Anyone who opens the cabinet must be warned of high voltage and hot metal before touching a servo drive. The warning goes on the outer side of the heat sink's first fin, which faces the cabinet's door: bare aluminium, 50 mm from root to tip on that side and about 140 mm high at the tip, where its ends slope away. That fin can reach 85 °C and may be brushed by hands and tools, the text has to stay readable for the drive's life, and 3,000 are needed each year.

Print has to stay legible on a fin at up to 85 °C, which rules out paper. Polyester film, 0.2 mm thick and self-adhesive, stands that heat and lies flat on the bare aluminium.

The label is 30 mm wide and 80 mm high. Centred on the 50 mm fin it leaves 10 mm a side, so it stays off the rounded root and tip, where an edge would start to lift. Its height keeps it well inside the sloped ends and gives room for symbols above the text.

The corners have a 1.5 mm radius, because a sharp corner catches and peels first. A steel-rule die cuts the whole outline in one stroke.

CAD program (FreeCAD, mm):

```python
"""Warning label."""

import FreeCAD as App
import Part
from FreeCAD import Vector

LABEL_T = 0.2
LABEL_R = 1.5
WARNING_LABEL = (30, 80)


w, h = WARNING_LABEL

film = Part.makeBox(w, h, LABEL_T, Vector(-w / 2, -h / 2, 0))
upright = [e for e in film.Edges if abs(e.BoundBox.ZLength - LABEL_T) < 1e-3]
film = film.makeFillet(LABEL_R, upright)

result = film
Part.show(result)
```
